Four floating plates a pump, 12,000 a year, seal the faces of hardened gears in oil at up to 200 bar and 2,000 rpm. The datum is the gear face, midway between shafts at x = ±26, with the inlet at +y and the outlet at −y. The pocket is two 60.8 mm bores on those centres, and a cover lies 7.5 mm from the gear face, of which 0.3 mm must stay free. The journals are 34.96 mm with 1 mm fillets at the gear; the tooth roots lie on 42 mm circles, and oil trapped between meshing teeth must escape. Outlet oil behind the plate presses it on. A seal that needs a groove 4.5 wide and 3 deep bounds that oil: it runs at 22.5 mm radius round the outlet side and outer end of each shaft, crosses x = 0 at y = −4, and leaves by the inlet-side rim at x = ±21.

Phosphor bronze runs well against hardened steel. The blank is laser cut oversize from plate, the rim and grooves are milled, and both faces are ground to 7.2 mm, which leaves the 0.3 mm of float.

The outline is a figure eight of 60.65 mm circles, so the pocket itself stops the plate turning. The shaft holes are 35.5 mm and open to 37 mm at the gear face to clear the fillets.

Two recesses 11.5 mm wide and 2 mm deep face the mesh, one open to the outlet and one to the inlet. They reach the tooth roots and free the trapped oil; the 7 mm land between them parts the two sides, though some oil can still cross through the play between the teeth. Of two shallow recesses on the back, the one open to the outlet feeds oil to the seal's groove.

Where groove and outlet recess cross, 2.2 mm of bronze remains, the plate's thinnest place. The balance of pressing and lifting forces is to be tested.

The part in build123d (millimetres):

```python
"""Side plate. The gears run on z = 0."""

from math import acos, degrees, sqrt
from build123d import *

CENTRES = 52
TIP_D = 60.65
IDLER_X = CENTRES / 2
THROAT_W = 22
PLATE_T = 7.2
PLATE_D = TIP_D
PLATE_HOLE_D = 35.5
PLATE_MOUTH_D = 37
WAIST_R = 6
RELIEF_W, RELIEF_LAND, RELIEF_DEPTH, RELIEF_R = 11.5, 7, 2, 2  # its corners reach the gears' root circles
FEED_W, FEED_LAND, FEED_DEPTH = 9, 11, 1
SEAL_LINE_R, SEAL_BRIDGE_R, SEAL_BEND_R, SEAL_WRAP = 22.5, 5, 5, 90
GROOVE_BAND, GROOVE_DEPTH = (-2.25, 2.25), 3
FLIP = Rot(0, 180, 0)


def polar(r, angle):
    return Vector(r, 0).rotate(Axis.Z, angle)


def plate_outline():
    wrap = 180 - degrees(acos(IDLER_X / (PLATE_D / 2 + WAIST_R)))
    with BuildSketch() as section:
        with BuildLine():
            rim = CenterArc((IDLER_X, 0), PLATE_D / 2, -wrap, 2 * wrap)
            for end, side in ((rim @ 0, -1), (rim @ 1, 1)):
                RadiusArc(end, (-end.X, end.Y), side * WAIST_R)
            mirror(rim, about=Plane.YZ)
        make_face()
    return section.sketch


def seal_line(offset):
    """The 3 that parts outlet pressure from suction behind a side plate; a positive offset lies on the pressure side."""
    axis = Vector(IDLER_X, 0)
    bridge = Vector(0, -sqrt((SEAL_LINE_R + SEAL_BRIDGE_R) ** 2 - IDLER_X ** 2))
    r = SEAL_LINE_R + offset
    with BuildLine() as line:
        middle = TangentArc(bridge + (0, SEAL_BRIDGE_R - offset), axis + (bridge - axis).normalized() * r, tangent=(1, 0))
        wrap = TangentArc(middle @ 1, axis + polar(r, SEAL_WRAP), tangent=middle % 1)
        bend = JernArc(wrap @ 1, wrap % 1, SEAL_BEND_R - offset, -90)
        PolarLine(bend @ 1, PLATE_D / 2 - SEAL_LINE_R, SEAL_WRAP)
        mirror(about=Plane.YZ)
    return line.wire()


def seal_band(band):
    """The strip between two offsets of the seal line, out to the plate's rim."""
    inner, outer = (seal_line(offset) for offset in band)
    with BuildSketch() as strip:
        with BuildLine():
            add([inner, outer])
            for a, b in zip(*(sorted((side @ 0, side @ 1), key=lambda v: v.X) for side in (inner, outer))):
                Line(a, b)
        make_face()
        add(plate_outline(), mode=Mode.INTERSECT)
    return strip.sketch


def recesses(width, land):
    """A pair of recesses at a plate's waist, one open to the inlet and one to the outlet."""
    with BuildSketch() as pair:
        with GridLocations(0, land + THROAT_W, 1, 2):
            RectangleRounded(width, THROAT_W, RELIEF_R)
    return pair.sketch


with BuildPart() as plate:
    extrude(plate_outline(), PLATE_T)
    with Locations(FLIP), GridLocations(CENTRES, 0, 2, 1):
        CounterSinkHole(PLATE_HOLE_D / 2, PLATE_MOUTH_D / 2, counter_sink_angle=90)  # clears the journal's fillet
    extrude(recesses(RELIEF_W, RELIEF_LAND), RELIEF_DEPTH, mode=Mode.SUBTRACT)  # frees the oil trapped in the mesh
    back = Plane.XY.offset(PLATE_T)
    extrude(back * recesses(FEED_W, FEED_LAND), -FEED_DEPTH, mode=Mode.SUBTRACT)  # lets oil into the seal's groove
    extrude(back * seal_band(GROOVE_BAND), -GROOVE_DEPTH, mode=Mode.SUBTRACT)

result = plate.part
```
